In a robot arm, two belts in series slow a motor down to turn the tool. The part wanted sits on the shaft between them: the first belt drives it, and a pinion above drives the second.

Heights are from the pinion's lower face, z = 0, in mm.
- Shaft: a knurled seat 9.03 across, from z = -13.5 to 0, where it steps up to 10.
- First belt: 3GT, 9 wide, centred at z = -7.5, from a 28-tooth pulley, whose two flanges, 11 apart, guide it. The ratio is 2.5.
- Second belt: 3GT, 20 wide, on the 18-tooth pinion from z = 0 up, 18.8 across its back. It has no guide at its lower edge yet, and leaves sideways over this part without touching its teeth.
- Housing: floor at z = -16.5, round way 73 across from z = -14.5 up.
- 3.1 N m peak, both directions, 1,170 rpm.
- 400 a year.

Two jobs meet in one piece: a large driven pulley, and the missing lower guide of the second belt.

The ratio of 2.5 from 28 teeth gives 70 teeth, 66.1 mm over them and 68.4 over the belt, which fits the 73 mm way. Turned 6061 toothed bar gives the teeth ready-made.

The toothed part is 11.5 mm high, and the 9 mm belt runs in it with 1.5 mm below and 1 mm above. On top stands a smooth hub, 22 across and 2 high. It reaches 1.6 mm beyond the second belt's back and so stops that belt from walking down. Its height also holds the belt's edge at least 2 mm above the large teeth, which it would otherwise rub.

The 9 mm bore is pressed on the knurled seat and grips it over 12.5 mm, the full 13.5 mm less a 0.5 mm chamfer at each end. There is no room for a set screw, and the knurl carries the 3.1 N m without play. The underside clears the floor by 3 mm.

CAD program (FreeCAD, mm):

```python
"""Idler pulley. Here z = 0 is its underside, which is z = -13.5 in the brief."""

import math
import FreeCAD as App
import Part
from FreeCAD import Vector

LEAD_IN = 0.5
BELT_PITCH = 3
BELT_LAND = 0.38
TOOTH_H, TOOTH_TIP_R, TOOTH_FLANK_R, TOOTH_ROOT_R = 1.14, 0.85, 1.52, 0.25  # the 3GT tooth, which fills the pulleys' grooves without play
MOTOR_BELT = (70, 28, 144, 9)
OVER_TEETH = 0.2  # the chamfers of a pulley's ends run out so far over its outside
IDLER_BORE = 9
IDLER_PULLEY_H = 11.5
GUIDE_D = 22
GUIDE_T = 2


def pitch_radius(teeth):
    return teeth * BELT_PITCH / (2 * math.pi)


def polar(r, angle, x=0):
    return x + r * math.cos(math.radians(angle)), r * math.sin(math.radians(angle))


def shifted(points, dx, dy=0):
    return [(x + dx, y + dy) for x, y in points]


def section(points):
    """A half section, as (radius, z), to revolve."""
    return Part.Face(Part.makePolygon([Vector(r, 0, z) for r, z in points + points[:1]]))


def steps(*bands, way=1):
    """The outline of a turned face as (radius, z), rising in z, from bands (diameter, z0, z1). Every edge that stands out is chamfered; way is -1 for a bore.
    A band that begins with a cone adds the cone's height and length."""
    points = []
    for k, (d, z0, z1, *cone) in enumerate(bands):
        r, (rise, run) = d / 2, cone or (LEAD_IN, LEAD_IN)
        low = k == 0 or way * (d - bands[k - 1][0]) > 3 * LEAD_IN
        high = k == len(bands) - 1 or way * (d - bands[k + 1][0]) > 3 * LEAD_IN
        points += [(r - way * rise, z0), (r, z0 + run)] if low else [(r, z0)]
        points += [(r, z1 - LEAD_IN), (r - way * LEAD_IN, z1)] if high else [(r, z1)]
    return points


def turned(outside, inside=None):
    """The half section between an outside and a bore, each given as bands."""
    bore = steps(*inside, way=-1) if inside else [(0, outside[0][1]), (0, outside[-1][2])]
    return section(steps(*outside) + bore[::-1])


def pulley_od(teeth):
    return round(2 * (pitch_radius(teeth) - BELT_LAND), 2)


def tooth_form():
    """The ends and middles of a tooth's five arcs, from land to land: (across, height over the land)."""
    tip_z = TOOTH_H - TOOTH_TIP_R
    upper, lower = math.degrees(math.asin(tip_z / (TOOTH_FLANK_R - TOOTH_TIP_R))), math.degrees(math.asin(TOOTH_ROOT_R / (TOOTH_FLANK_R + TOOTH_ROOT_R)))
    flank_x = -polar(TOOTH_FLANK_R - TOOTH_TIP_R, upper)[0]
    flank = [polar(TOOTH_FLANK_R, a, flank_x) for a in (upper, (upper + lower) / 2, lower)]
    root = shifted([polar(TOOTH_ROOT_R, a) for a in (225, 270)], *polar(TOOTH_FLANK_R + TOOTH_ROOT_R, lower, flank_x))
    return [(-u, h) for u, h in (flank + root)[::-1]] + [(0, TOOTH_H)] + flank + root


def tooth_arcs(points):
    points = [Vector(x, y, 0) for x, y in points]
    return [Part.Arc(*points[k:k + 3]).toShape() for k in range(0, len(points) - 2, 2)]


def groove_points(teeth, turn=0):
    """One groove of a pulley, so many degrees from +x."""
    tip = pulley_od(teeth) / 2
    return [polar(tip - h, turn + math.degrees(u / (tip - h))) for u, h in tooth_form()]


def pulley_section(teeth, z=0):
    """The section of 3GT toothed bar; the first groove lies on +x."""
    grooves = [groove_points(teeth, k * 360 / teeth) for k in range(teeth)]
    edges = []
    for k, groove in enumerate(grooves):
        land = [grooves[k - 1][-1], polar(pulley_od(teeth) / 2, (k - 0.5) * 360 / teeth), groove[0]]
        edges += tooth_arcs(land) + tooth_arcs(groove)
    return Part.Face(Part.Wire(edges)).translated(Vector(0, 0, z))


IDLER_PULLEY_TURNED = [(pulley_od(MOTOR_BELT[0]) + OVER_TEETH, 0, IDLER_PULLEY_H), (GUIDE_D, IDLER_PULLEY_H, IDLER_PULLEY_H + GUIDE_T)], [(IDLER_BORE, 0, IDLER_PULLEY_H + GUIDE_T)]
teeth = MOTOR_BELT[0]
bands = IDLER_PULLEY_TURNED

(_, low, _), (_, _, high) = bands[0][0], bands[0][-1]
bar = pulley_section(teeth, low).extrude(Vector(0, 0, high - low))
pulley = bar.common(turned(*bands).revolve(Vector(0, 0, 0), Vector(0, 0, 1), 360))

result = pulley
Part.show(result)
```
